A side pane of a grill's guard meets a steel upright with its front edge. The two must not touch, and the joint has to be soft, tight and washable. Please design the piece between them.

Heights are from the pane's lower front corner. The glass is 3 mm, tempered, with ground edges. The upright's rear face is flat and 15 mm wide, with 1.5 mm corner radii, and the pane's middle plane lies 3 mm in from its inner edge. The pane's front edge stands 1.5 mm behind that face. A sloping top pane closes the guard: its underside is 200 mm up at the upright and falls 15° towards the rear.

The pane's weight rests on a bed below, not on this piece. It sees warm, greasy steam and daily detergent, and is bonded with silicone. Each guard has two, which makes 6,000 a year.

Glass must not bear on steel, because a hard point at the edge can shatter a tempered pane. The piece is therefore a soft U section that wraps the pane's front edge.

Silicone stands the steam, fat and detergent, and bonds well to the silicone adhesive. A constant section can be extruded and simply cut to length.

The section is 6 mm wide and 10 mm deep, with 1.5 mm walls round a 3 mm slot that fits the glass. The 1.5 mm web sets the pane's distance from the upright. The 6 mm width puts the pane's middle where it belongs when the channel lies flush with the upright's inner edge. The two lips hold the glass over 8.5 mm.

The length follows from the sloping top pane. At the lips' rear edge, 10 mm behind the upright, its underside has fallen to about 197.3 mm. A channel cut square at 197 mm would just fit under it, but would leave a wedge open above, from 0.3 mm high at the lips' rear edge to 3 mm at the upright, and the joint would not be tight there. The upper end is therefore cut at 15°: the channel is 200 mm long at the upright and about 197.3 mm at the lips' rear edge, and lies against the top pane. The silicone adhesive then has only a thin seam to seal there when the top pane is bonded. The section is symmetrical, so the same piece still serves both sides.

CAD program (CadQuery, mm):

```python
"""Glazing channel."""

import cadquery as cq

GLASS_T = 3
CHANNEL_T = 1.5
CHANNEL_W, CHANNEL_D, CHANNEL_L = GLASS_T + 2 * CHANNEL_T, 10, 200  # the length at the upright
SLOPE = 15  # the top pane's fall to the rear, in degrees
CHANNEL = [(0, 0), (CHANNEL_W, 0), (CHANNEL_W, CHANNEL_D), (CHANNEL_W - CHANNEL_T, CHANNEL_D), (CHANNEL_W - CHANNEL_T, CHANNEL_T),
           (CHANNEL_T, CHANNEL_T), (CHANNEL_T, CHANNEL_D), (0, CHANNEL_D)]

# All that lies above the top pane's underside; it trims the channel's upper end
above = cq.Workplane("XY").box(40, 40, 20, centered=(True, True, False)).rotate((0, 0, 0), (1, 0, 0), -SLOPE).translate((0, 0, CHANNEL_L))

result = cq.Workplane("XY").polyline(CHANNEL).close().extrude(CHANNEL_L + 1).cut(above)
```
